Each hip of a walking toy needs a piece that turns the push of a link inside the torso into the swing of a leg outside. 400,000 a year. Distances are outward from the torso's middle plane, on the hip axis.
- The link is nylon, 2.7 mm thick, from 22 to 24.7, with a 4.65 mm hole 15 mm off the axis. Ribs on both its faces end 8.9 mm short of the hole's edge and reach from 20.7 to 26. It pushes with 33 N at mid-stroke, swinging the hip ±11.5°.
- The hip seat is a 12.25 mm bore in ABS, from 29.5 to 33.5, split along the axis. The piece is lowered into it, between torso walls.
- A loose 5 mm steel axle joins it to the opposite hip and ends at 32.
- The leg's hub begins at 33.7. It has a square socket, 8.12 mm wide and 6.3 mm deep, and a 2.6 mm tapping screw from outside.
- The link must stay on when the toy is dropped.

The link's 33 N on 15 mm is 0.5 N m, and all of it must reach the leg. An 8 mm square key carries it at about 5 MPa in shear and can't slip round as a pressed round could. Acetal slides well in the ABS seat and under the nylon link.

Along the axis the piece follows its neighbours. A 3 mm lever plate starts at 25 mm, just clear of the link's flat end; at full swing its edge stays 1.2 mm from the link's ribs. A 4.4 mm pin stands inward from it through the link's hole, bored for a flanged screw that keeps the link on. The 12 mm journal follows, with a 45° cone at its root that guides the piece between the torso's walls as it is lowered.

A hub stands inward to 19 mm, so the steel axle is held over 13 mm and steadies the leg against sideways pushes. The mould parts at the lever's inner face.

CAD program (FreeCAD, mm):

```python
"""Leg coupler."""

import math

import FreeCAD as App
import Part
from FreeCAD import Vector


def polar(r, degrees, centre=Vector(0, 0, 0)):
    return centre + Vector(r * math.cos(math.radians(degrees)), r * math.sin(math.radians(degrees)), 0)


HIP_LEVER = 15
WALL = 1.5
FINE_DRAFT = 0.5
PLAY = 0.25
LEAD = 0.3
PILOT = 1.8
SPIGOT_D = 4.4
WIDE_PILOT = 2.05                                           # for tapping screws 2.6
TORSO_W = 31
HIP_BOSS_X = 33.5
LINK_X = 22
LEVER_X = 25
LEVER_T = 3
JOURNAL_D, AXLE_D, AXLE_L, LEG_KEY, LEG_KEY_X = 12, 5, 64, 8, 40


def cone(wide, narrow, root, tip, place):
    seat = Vector(*place, root)
    axis = Vector(0, 0, math.copysign(1, tip - root))
    if wide == narrow:
        return Part.makeCylinder(wide / 2, abs(tip - root), seat, axis)
    return Part.makeCone(wide / 2, narrow / 2, abs(tip - root), seat, axis)


def boss(d, root, tip, place=(0, 0), draft=FINE_DRAFT, lead=0):
    """Round boss along z, d wide at the root and drafted toward the tip, which may have a lead-in."""
    end = d - 2 * abs(tip - root) * math.tan(math.radians(draft))
    stud = cone(d, end, root, tip, place)
    if lead:
        stud = stud.makeChamfer(lead, [e for e in stud.Edges if abs(e.CenterOfMass.z - tip) < 0.01])
    return stud


def bore(d, mouth, floor, place=(0, 0), draft=0, lead=0):
    """Hole along z, d wide at the mouth, which may have a lead-in."""
    end = d - 2 * abs(floor - mouth) * math.tan(math.radians(draft))
    hole = cone(d, end, mouth, floor, place)
    if lead:
        hole = hole.fuse(cone(d + 2 * lead, d - lead, mouth, mouth + math.copysign(1.5 * lead, floor - mouth), place))
    return hole


def pilot(mouth, floor, place):
    """Hole for a tapping screw."""
    return bore(PILOT, mouth, floor, place, draft=FINE_DRAFT)


def teardrop(large, small, span):
    """Round two circles of these radii, the small one on +x: the lever's outline."""
    lean = math.degrees(math.acos((large - small) / span))
    far = Vector(span, 0, 0)
    outline = [
        Part.Arc(polar(large, lean), polar(large, 180), polar(large, -lean)),
        Part.LineSegment(polar(large, -lean), polar(small, -lean, far)),
        Part.Arc(polar(small, -lean, far), polar(small, 0, far), polar(small, lean, far)),
        Part.LineSegment(polar(small, lean, far), polar(large, lean)),
    ]
    return Part.Face(Part.Wire([c.toShape() for c in outline]))


def rounded_square(side, corner, z):
    """Square outline, clockwise from its -x side."""
    reach = (side / 2 - corner) * math.sqrt(2)
    level = Vector(0, 0, z)
    edges = []
    for a in (180, 90, 0, -90):
        previous = polar(reach, a + 45, level)
        centre = polar(reach, a - 45, level)
        edges.append(Part.LineSegment(polar(corner, a, previous), polar(corner, a, centre)).toShape())
        edges.append(Part.Arc(polar(corner, a, centre), polar(corner, a - 45, centre), polar(corner, a - 90, centre)).toShape())
    return Part.Wire(edges)


def leg_key(size, corner):
    """The drafted square by which a coupler turns its leg."""
    root = HIP_BOSS_X + 0.2
    sections = []
    for z in (root, LEG_KEY_X):
        side = size - 2 * (z - root) * math.tan(math.radians(FINE_DRAFT))
        sections.append(rounded_square(side, corner, z))
    return Part.makeLoft(sections, True, True)


lever = teardrop(JOURNAL_D / 2 + 2, SPIGOT_D / 2 + 2.3, HIP_LEVER).extrude(Vector(0, 0, LEVER_T))
lever.Placement = App.Placement(Vector(0, 0, LEVER_X), App.Rotation(Vector(0, 0, 1), -90))

coupler = lever.multiFuse([
    # a flanged screw keeps the link on the lever's pin
    boss(SPIGOT_D, LEVER_X, LINK_X - 0.3, (0, -HIP_LEVER), lead=LEAD),
    boss(AXLE_D + 3.6, LEVER_X, LINK_X - 3),
    # the cone leads the coupler in between the torso's walls
    boss(JOURNAL_D + 3.8, LEVER_X + LEVER_T, TORSO_W - WALL - 0.4, draft=45),
    boss(JOURNAL_D + 0.05, TORSO_W - WALL - 0.4, HIP_BOSS_X + 0.2),
    leg_key(LEG_KEY, 0.6),
]).removeSplitter()

top = max(coupler.Faces, key=lambda f: f.CenterOfMass.z)
coupler = coupler.makeChamfer(LEAD, sorted(top.Edges, key=lambda e: e.CenterOfMass.x))

for hole in (
    pilot(LINK_X - 0.3, LEVER_X + LEVER_T, (0, -HIP_LEVER)),
    bore(AXLE_D + PLAY + 0.1, LINK_X - 3, AXLE_L / 2 + 0.3, draft=FINE_DRAFT, lead=LEAD),
    bore(WIDE_PILOT, LEG_KEY_X, AXLE_L / 2),
):
    coupler = coupler.cut(hole)

result = coupler.removeSplitter()
Part.show(result)
```
